- Hinged root of an arm that stands upright to hold a folded sail, then falls 90 degrees. Four a year.
- Datum: the hinge axis, x along the arm.
- Hinge: a 10 mm shoulder screw in two flanged bushes, 12 mm outside, 9 mm long, with 1 mm rims. The neighbours stand 22.3 mm apart.
- Arm: a 12.7 mm round spindle that ends at x = 22, with a 3 mm cross pin at x = 30.
- Latch: a hardened nose 6 mm wide comes up to x = -16.7 and overlaps 8.5 mm of the knuckle's thickness. Its body stays 24 mm from the axis.
- Stop, with the arm upright: a fixed pin, whose near side is 10 mm from the arm's centre line at x = 23.
- Latch torque: 4 N m.
- Vacuum; it must move after months at rest.

The gap of 22.3 mm less two bush rims leaves 20 mm for the body, with 0.3 mm of play. Making the arm end 20 mm wide as well puts its side exactly on the stop pin.

Round the hinge the body is a disc of 20 mm radius, which turns 4 mm clear of the latch. A notch 6.6 mm wide takes the nose with 0.3 mm on each side. The nose bears on the outer 3 mm: 4 N m there is about 220 N, or 9 MPa on the flank. Between notch and hinge bore 6 mm of metal remain.

The spindle's socket is 12.8 mm wide and a little deeper than the spindle needs, so the cross pin alone places it. Its walls are 3.6 mm. Fillets of 4 mm join disc and arm, and end before the stop pin's contact.

It is milled from 6061-T6 and left bare; a dry film of MoS2 on the latch's steel keeps the two from sticking.

The model, in build123d:

```python
"""Guide knuckle."""

import math
from functools import cache
from typing import NamedTuple
from build123d import *

KNUCKLE_R = 20
KNUCKLE_T = 20
KNUCKLE_L = 56
KNUCKLE_FILLET = 4
HINGE_BUSH_D = 12
NOTCH_W, NOTCH_R = 6.6, 15.5
PIN_GRIP = 0.02
SPINDLE_D = 12.7
SPINDLE_SOCKET = 34
CROSS_PIN_D = 3
CROSS_PIN_AT = 30
DOWN = (0, 0, -1)


def facing(point, normal):
    return Plane(origin=point, z_dir=normal).location


class Drilling(NamedTuple):
    """A drilled hole: its mouth, its way in, the drill and its full depth, and what follows the drill."""
    at: tuple
    along: tuple
    d: float
    depth: float
    tap: float = 0
    tap_depth: float = 0
    pitch: float = 0
    sink: float = 0
    ream: float = 0


def reamed(point, along, d, depth):
    return Drilling(tuple(point), along, round(d - (0.3 if d < 13 else 0.5), 1), depth, ream=d)


def turned(outline):
    """The solid that an outline of (radius, z) sweeps about z."""
    with BuildPart() as body:
        with BuildSketch(Plane.XZ):
            Polygon(*outline, align=None)
        revolve(axis=Axis.Z)
    return body.part


@cache
def drill_shape(d, depth, tap, tap_depth, sink, ream):
    r, mouth = (ream or d) / 2, []
    if tap:
        mouth = [(tap / 2, 0), (tap / 2, tap_depth), (r, tap_depth)]
    elif sink:
        mouth = [(sink / 2, 0), (r, sink / 2 - r)]
    return turned([(0, 0), *(mouth or [(r, 0)]), (r, depth), (0, depth + r * math.tan(math.radians(31)))])


def drill(holes):
    """Cuts the holes into the part that is being built."""
    for d in sorted({h.d for h in holes}):
        add([facing(h.at, h.along) * drill_shape(h.d, h.depth, h.tap, h.tap_depth, h.sink, h.ream) for h in holes if h.d == d], mode=Mode.SUBTRACT)


def inside_corners(sketch, *points):
    return [sketch.vertices().sort_by_distance((*p, 0))[0] for p in points]


KNUCKLE_BORES = [reamed((0, 0, KNUCKLE_T), DOWN, HINGE_BUSH_D, KNUCKLE_T + 3), reamed((CROSS_PIN_AT, 0, KNUCKLE_T), DOWN,
        CROSS_PIN_D - PIN_GRIP, KNUCKLE_T + 2)]
KNUCKLE_SOCKET = [Drilling((KNUCKLE_L, 0, KNUCKLE_T / 2), (-1, 0, 0), SPINDLE_D + 0.1,
                           SPINDLE_SOCKET + 0.5)]  # the cross pin alone places the spindle


@cache
def make_guide_knuckle():
    with BuildPart() as knuckle:
        with BuildSketch() as outline:
            Circle(KNUCKLE_R)
            Rectangle(KNUCKLE_L, KNUCKLE_T, align=(Align.MIN, Align.CENTER))
            fillet(inside_corners(outline, (KNUCKLE_R, KNUCKLE_T / 2), (KNUCKLE_R, -KNUCKLE_T / 2)), KNUCKLE_FILLET)
            SlotCenterPoint((-NOTCH_R - KNUCKLE_R / 2, 0), (-NOTCH_R, 0), NOTCH_W, mode=Mode.SUBTRACT)  # the sear's notch
        extrude(amount=KNUCKLE_T)
        drill(KNUCKLE_BORES + KNUCKLE_SOCKET)
    return knuckle.part


result = make_guide_knuckle()
```
